- Origin: centre of the lower joint face, z up, footprint 40 × 20 mm.
- Job: closes a servo's gear room, holds the upper bearings and mounts the servo.
- Tray: face at z 4, four screws up to 4 mm on 48.5 × 10.
- Output axis x 9.86: wheel 17.6 dia to z 7.45; bearing 12 dia, z 10.3 to 13.3, up to 340 N; 6 mm shaft with a 0.8 mm sealing ring. Horn starts at z 16.2.
- Stop pin: 2 dia, radius 6.5, to z 9.8; must stop at ±100° from +x with 377 N.
- Wheel at x −1.14: 15 dia, z 7.6 to 10.1. Its pinion at x −10.14: 4.2 dia, z 7.3 to 10.2.
- Bushes 2.4 long, faces at z 10.4: 4 dia at x −1.14, 3.2 dia at x −10.14.
- Below: eight-sided lip 37.84 × 17.84, 2.4 high, with a 0.6 mm ring.
- M2 screws on 35.8 × 15.8 reach z 3.8.
- Splashes; coloured surface that must not chip. Quantity: 6,000 yearly.

The surface must not chip, so the piece is milled from 6061-T6 and anodised. Its colour is part of the metal's oxide and has no edge to lift.

The inside is cut from below in steps. An eight-sided room to z 7.8 clears the output wheel by 0.15 mm at the sides. A narrower room to z 10.6 takes the upper wheel, its pinion and the pin's sweep. The round ends of that sweep are the stops. The bearing's way leaves the pin about 1.3 × 1.7 mm of each end, but a 2 mm pin in a 2.6 mm round touches along a line. By Hertz, 377 N over 1.7 mm peaks at about 970 MPa, past the alloy's yield of 276 MPa. The end therefore beds in until the contact is 377 N / (276 MPa × 1.7 mm) = 0.8 mm wide. That dent is about 0.02 mm deep and shifts the stop by 0.2°, so the stop still holds.

The bearing seat, ring seat and shaft hole share one axis. The 7.3 mm ring seat squeezes the shaft ring by about a fifth. A 30° cone at the mouth crushes the joint ring into the lip's foot.

The tabs are 2.3 mm thick with open 4.5 mm holes. Screw threads are blind, 4.8 mm deep, which leaves 1 mm beyond the screw's tip.

The model, in CadQuery:

```python
"""Top case."""

import math
import cadquery as cq

CASE_L, CASE_W, CASE_R = 40, 20, 1.3
SHOULDER_Z, PLATEAU_Z, BOSS_Z = 11.6, 14, 15.2
PLATEAU_L, PLATEAU_W, PLATEAU_REAR_R = 37.6, 17.6, 3
SLOPE_X, SLOPE = -3.5, 3  # the plateau falls toward -x
BOSS_D, SHAFT_HOLE_D = 12.4, 6.2
BEVEL, FOOT_R = 0.5, 0.3
LEAD_IN = 0.3
SEAT_EDGE = 0.2
TAB_Z, TAB_T, TAB_SPAN, TAB_W, TAB_R = 4, 2.3, 55, 18.6, 0.9
TAB_BLEND_X, TAB_BLEND_R = 21.5, 5
TAB_BEVEL_X, BEVEL_CONE_R = 22.3, 1.5  # the bevel runs out short of the case
MOUNT_L, MOUNT_W, MOUNT_D, MOUNT_SLOT, MOUNT_TIP_R = 48.5, 10, 4.5, 2.8, 0.55
SCREW_L, SCREW_W = 35.8, 15.8
CASE_SCREW = (2, 30)
CASE_THREAD = 4.8
ROOM_WALL, ROOM_CORNER, ROOM_R = 1.05, 5.3, 4.2
GLAND_W = 0.6
SEAL_ANGLE = 30
GLAND_H = GLAND_W / math.tan(math.radians(SEAL_ANGLE))
STAGES = [(0.3, 9, 43, 0.4, 0.015, 0.06), (0.3, 13, 47, 0.5, 0.015, 0.015), (0.3, 11, 49, 0.45, 0.015, 0.015), (0.4, 12, 43, 0.5, 0.008, 0.02)]  # 276 to 1
CENTRES = [m * (pinion + wheel) / 2 for m, pinion, wheel, *_ in STAGES]
OUTPUT_X = 9.86
CENTRE_X = OUTPUT_X - CENTRES[3]
REAR_X = CENTRE_X - CENTRES[2]
STOP_ANGLE = 100
CENTRE_BUSH, REAR_BUSH, BUSH_L = (2.5, 4), (2, 3.2), 2.4  # bore and seat
PROUD = 0.2
THRUST_PLAY = 0.05
STUB_HUB_L = 0.2
THIRD_Z = 7.6
THIRD_WHEEL_T = 2.5
TOP_BUSH_Z = THIRD_Z + THIRD_WHEEL_T + STUB_HUB_L + 2 * THRUST_PLAY
UPPER_BEARING = (6, 12, 3)
UPPER_BEARING_Z = 10.3
RING_PLAY = 0.005
UPPER_SEAT_D = UPPER_BEARING[1] + RING_PLAY
UPPER_SEAT_Z = UPPER_BEARING_Z + UPPER_BEARING[2] + THRUST_PLAY
UPPER_RELIEF = (10.6, 0.1)
STOP_PIN = (2, 5)
STOP_X = 6.5
SHAFT_RING_SEAT = (7.3, 1.1)
GEAR_ROOM_Z, UPPER_ROOM_R, STOP_SLOT_W, BEARING_WAY_D = 7.8, 7.9, 2.6, 12.5
CEILING_Z = TOP_BUSH_Z + PROUD
DECK_BUSHES = [(CENTRE_X, CENTRE_BUSH[1]), (REAR_X, REAR_BUSH[1])]


def level(z):
    return cq.Workplane("XY", origin=(0, 0, z))


def rim(body, z):
    """The edges that lie at height z."""
    return body.edges().filter(lambda e: abs(e.BoundingBox().zmin - z) < 1e-3 and abs(e.BoundingBox().zmax - z) < 1e-3)


def circles(body, z, *diameters):
    return rim(body, z).edges("%CIRCLE").filter(lambda e: any(abs(e.radius() - d / 2) < 1e-4 for d in diameters))


def case_block(z, height):
    return level(z).rect(CASE_L, CASE_W).extrude(height).edges("|Z").fillet(CASE_R)


def room_corners(grow=0):
    x, y = CASE_L / 2 - ROOM_WALL + grow, CASE_W / 2 - ROOM_WALL + grow
    cut = ROOM_CORNER + grow * (2 - math.sqrt(2))
    return [(x, cut - y), (x, y - cut), (x - cut, y), (cut - x, y), (-x, y - cut), (-x, cut - y), (cut - x, -y), (x - cut, -y)]


def room_outline(grow=0):
    """The eight-sided room between the corner screws."""
    corners = room_corners(grow)
    return cq.Sketch().polygon(corners + corners[:1]).vertices().fillet(ROOM_R + grow)


def tab_root(z, height):
    """The case's sides run into the narrower tabs."""
    step = (CASE_W - TAB_W) / 2
    run = math.sqrt(TAB_BLEND_R ** 2 - (TAB_BLEND_R - step) ** 2)
    root_x = TAB_BLEND_X - run
    inner_y = (MOUNT_W + MOUNT_D + 4 * BEVEL) / 2
    return (
        level(z)
        .moveTo(0, 0)
        .lineTo(root_x, 0)
        .lineTo(root_x, inner_y)
        .lineTo(TAB_BEVEL_X, inner_y)
        .lineTo(TAB_BEVEL_X, TAB_W / 2)
        .lineTo(TAB_BLEND_X, TAB_W / 2)
        .tangentArcPoint((root_x, CASE_W / 2), relative=False)
        .lineTo(0, CASE_W / 2)
        .close()
        .extrude(height)
        .mirror("YZ", union=True)
        .mirror("XZ", union=True)
    )


def upper_room():
    """Room for the upper gears, the bearing's way and the stop pin's sweep; the round ends of the sweep are the stops."""
    half = math.radians(STOP_ANGLE) - (STOP_SLOT_W - STOP_PIN[0]) / 2 / STOP_X
    inner, outer = STOP_X - STOP_SLOT_W / 2, STOP_X + STOP_SLOT_W / 2

    def end(r, angle):
        return (r * math.cos(angle), r * math.sin(angle))

    gears = (
        cq.Workplane("XY", origin=((CENTRE_X + REAR_X) / 2, 0, 0))
        .slot2D(CENTRE_X - REAR_X + 2 * UPPER_ROOM_R, 2 * UPPER_ROOM_R)
        .extrude(CEILING_Z)
    )
    output = cq.Workplane("XY", origin=(OUTPUT_X, 0, 0))
    bearing_way = output.circle(BEARING_WAY_D / 2).extrude(CEILING_Z)
    sweep = (
        cq.Workplane("XY", origin=(OUTPUT_X, 0, 0))
        .moveTo(*end(outer, -half))
        .threePointArc((outer, 0), end(outer, half))
        .tangentArcPoint(end(inner, half), relative=False)
        .threePointArc((inner, 0), end(inner, -half))
        .tangentArcPoint(end(outer, -half), relative=False)
        .close()
        .extrude(CEILING_Z)
    )
    return gears.union(bearing_way).union(sweep)


tab_top = TAB_Z + TAB_T

slope_drop = (SLOPE_X + CASE_L / 2) * math.tan(math.radians(SLOPE))
slope = (
    cq.Workplane("XZ")
    .polyline([(SLOPE_X, PLATEAU_Z), (-CASE_L / 2, PLATEAU_Z - slope_drop), (-CASE_L / 2, BOSS_Z), (SLOPE_X, BOSS_Z)])
    .close()
    .extrude(CASE_W, both=True)
)
ridge = cq.Vector(SLOPE_X, 0, PLATEAU_Z)
plateau = (
    level(SHOULDER_Z)
    .rect(PLATEAU_L, PLATEAU_W)
    .extrude(PLATEAU_Z - SHOULDER_Z)
    .edges("|Z and <X")
    .fillet(PLATEAU_REAR_R)
    .edges("|Z and >X")
    .fillet(CASE_R)
    .cut(slope)
    .edges()
    .filter(lambda e: e.BoundingBox().zmin > SHOULDER_Z + BEVEL and (e.Center() - ridge).Length > BEVEL)
    .chamfer(BEVEL)
)

# Both tabs, with their open mounting holes
bevel_cone = cq.Solid.makeCone(0, BEVEL_CONE_R, BEVEL_CONE_R, pnt=cq.Vector(0, 0, tab_top - BEVEL_CONE_R))
bevel_ends = (
    cq.Workplane("XY")
    .rarray(2 * TAB_BEVEL_X, TAB_W + 2 * (BEVEL_CONE_R - BEVEL), 2, 2)
    .eachpoint(lambda loc: bevel_cone.moved(loc), useLocalCoordinates=True)
)
tabs = (
    level(TAB_Z)
    .rect(TAB_SPAN, TAB_W)
    .extrude(TAB_T)
    .edges("|Z")
    .fillet(TAB_R)
    .cut(level(TAB_Z).rarray(MOUNT_L, MOUNT_W, 2, 2).circle(MOUNT_D / 2).extrude(TAB_T))
    .cut(level(TAB_Z).rarray(TAB_SPAN, MOUNT_W, 2, 2).rect(TAB_SPAN - MOUNT_L, MOUNT_SLOT).extrude(TAB_T))
    .edges("|Z")
    .filter(lambda e: abs(abs(abs(e.Center().y) - MOUNT_W / 2) - MOUNT_SLOT / 2) < 1e-4)
    .fillet(MOUNT_TIP_R)
    .faces(">Z")
    .edges()
    .chamfer(BEVEL)
    .union(tab_root(TAB_Z, TAB_T))
    .cut(bevel_ends)
)

# The blend between each tab and the case's end
coves = level(TAB_Z).rect(TAB_SPAN, 2 * CASE_W).extrude(TAB_T).union(case_block(tab_top, 2 * FOOT_R))
coves = (
    rim(coves, tab_top)
    .filter(lambda e: abs(e.Center().x) < CASE_L / 2 + FOOT_R and abs(e.Center().y) < CASE_W / 2 + FOOT_R)
    .fillet(FOOT_R)
    .intersect(level(tab_top).rect(2 * TAB_BEVEL_X, TAB_W).extrude(2 * FOOT_R).union(tab_root(tab_top, 2 * FOOT_R)))
)

case = case_block(0, SHOULDER_Z).faces(">Z").edges().chamfer(BEVEL).union(plateau)
case = (
    rim(case, SHOULDER_Z)
    .filter(lambda e: abs(e.Center().x) < PLATEAU_L / 2 + FOOT_R and abs(e.Center().y) < PLATEAU_W / 2 + 1e-3)
    .fillet(FOOT_R)
    .union(cq.Workplane("XY", origin=(OUTPUT_X, 0, PLATEAU_Z)).circle(BOSS_D / 2).extrude(BOSS_Z - PLATEAU_Z))
    .faces(">Z")
    .edges()
    .chamfer(BEVEL)
)
case = circles(case, PLATEAU_Z, BOSS_D).fillet(FOOT_R).union(tabs).union(coves)

# Gear room, gasket gland and stops
case = (
    case.cut(cq.Workplane("XY").placeSketch(room_outline()).extrude(GEAR_ROOM_Z))
    .cut(cq.Workplane("XY").placeSketch(room_outline(GLAND_W)).extrude(GLAND_H, taper=SEAL_ANGLE))
    .cut(upper_room())
)

# Seats of the upper bearing, the shaft ring and the bushes
relief_top, ring_r = UPPER_SEAT_Z + UPPER_RELIEF[1], SHAFT_RING_SEAT[0] / 2
output_bore = (
    cq.Workplane("XZ", origin=(OUTPUT_X, 0, 0))
    .polyline([
        (0, 0),
        (UPPER_SEAT_D / 2, 0),
        (UPPER_SEAT_D / 2, UPPER_SEAT_Z),
        (UPPER_RELIEF[0] / 2, UPPER_SEAT_Z),
        (UPPER_RELIEF[0] / 2, relief_top),
        (ring_r + LEAD_IN * math.tan(math.radians(SEAL_ANGLE)), relief_top),
        (ring_r, relief_top + LEAD_IN),
        (ring_r, UPPER_SEAT_Z + SHAFT_RING_SEAT[1]),
        (SHAFT_HOLE_D / 2, UPPER_SEAT_Z + SHAFT_RING_SEAT[1]),
        (SHAFT_HOLE_D / 2, BOSS_Z),
        (0, BOSS_Z),
    ])
    .close()
    .revolve(360, (0, 0, 0), (0, 1, 0))
)
case = case.cut(output_bore)
for x, seat in DECK_BUSHES:
    case = case.cut(cq.Workplane("XY", origin=(x, 0, 0)).circle(seat / 2).extrude(TOP_BUSH_Z + BUSH_L))
case = circles(case, CEILING_Z, CENTRE_BUSH[1], REAR_BUSH[1], UPPER_SEAT_D).chamfer(SEAT_EDGE)
case = case.cut(cq.Workplane("XY").rarray(SCREW_L, SCREW_W, 2, 2).circle(CASE_SCREW[0] / 2).extrude(CASE_THREAD))

result = case
```
